Users of an optical tilt stage set the angle with two fingers, up to 18 turns from end to end. This is the part they hold.

- It fits on a 5.95 mm stainless shaft that stands 14.5 mm out of its bearing block.
- The shaft has a flat, 2 mm from its centreline, from 5 to 11 mm behind its end.
- Two M3 cap screws in the block lie 9.5 mm either side of the shaft. A straight 2.5 mm hex key must reach them with this part in place, since they are loosened to set the gear mesh.
- It must not slip at 0.35 N m.
- It should be dull and dark, because laser beams pass nearby.
- It must come off for service.
- 1,000 a year, with no budget for a mould.

The hex keys set the diameter. They pass about 8.1 mm from the shaft's centre, so a 13.8 mm knob leaves over 1 mm on each side. With so little diameter, grip has to come from length and flutes: the knob is 25.5 mm long with 44 flutes, 0.4 mm deep.

I saw it from fluted 6063-T6 bar, so the grip needs no knurling, then turn and ream it and anodise it black.

The 6 mm bore is 13 mm deep and takes 12 mm of shaft, which leaves 2.5 mm between knob and block. At the block end the flutes are turned away to a plain neck, 12 mm across and 8 mm long. An M3 set screw goes through its 3 mm wall, 4 mm from the end, and lands on the shaft's flat. The flat carries the torque and the knob still comes off with one key.

The model, in FreeCAD:

```python
"""Knob."""

from math import cos, radians, sin

import FreeCAD as App
import Part
from FreeCAD import Vector

EDGE, LEAD_IN = 0.5, 0.3
SHAFT_D = 6
KNOB_L = 25.5
KNOB_NECK_D = 12
KNOB_NECK_L = 8
KNOB_BORE_L = 13
KNOB_D, KNOB_RIBS, RIB_DEPTH = 13.8, 44, 0.4


def on_arc(radius, angle):
    """x and y of a point on a circle round the knob's axis, swung from -y toward +x."""
    return radius * sin(radians(angle)), -radius * cos(radians(angle))


def face(points):
    return Part.Face(Part.makePolygon(points + points[:1]))


NECK_R = KNOB_NECK_D / 2
HEAD_R = KNOB_D / 2 + EDGE

KNOB_OUTLINE = [
    Vector(0, 0, 0),
    Vector(0, 0, KNOB_L),
    Vector(HEAD_R - 2 * EDGE, 0, KNOB_L),
    Vector(HEAD_R, 0, KNOB_L - 2 * EDGE),
    Vector(HEAD_R, 0, KNOB_NECK_L + 2 * EDGE),
    Vector(HEAD_R - 2 * EDGE, 0, KNOB_NECK_L),
    Vector(NECK_R, 0, KNOB_NECK_L),
    Vector(NECK_R, 0, LEAD_IN),
    Vector(NECK_R - LEAD_IN, 0, 0),
]
KNOB_SECTION = [Vector(*on_arc(KNOB_D / 2 - depth, (i + step) * 360 / KNOB_RIBS), 0)  # fluted bar
                for i in range(KNOB_RIBS) for step, depth in ((-0.15, 0), (0.15, 0), (0.5, RIB_DEPTH))]

knob = face(KNOB_SECTION).extrude(Vector(0, 0, KNOB_L))
knob = knob.common(face(KNOB_OUTLINE).revolve(Vector(0, 0, 0), Vector(0, 0, 1), 360))

# reamed bore for the shaft
knob = knob.cut(Part.makeCylinder(SHAFT_D / 2, KNOB_BORE_L))
knob = knob.cut(Part.makeCylinder((SHAFT_D - 0.2) / 2, KNOB_BORE_L + 0.5))

# the set screw engages one diameter in the neck's wall
knob = knob.cut(Part.makeCylinder(3 / 2, KNOB_NECK_D, Vector(0, 0, KNOB_NECK_L / 2), Vector(1, 0, 0)))

result = knob
Part.show(result)
```
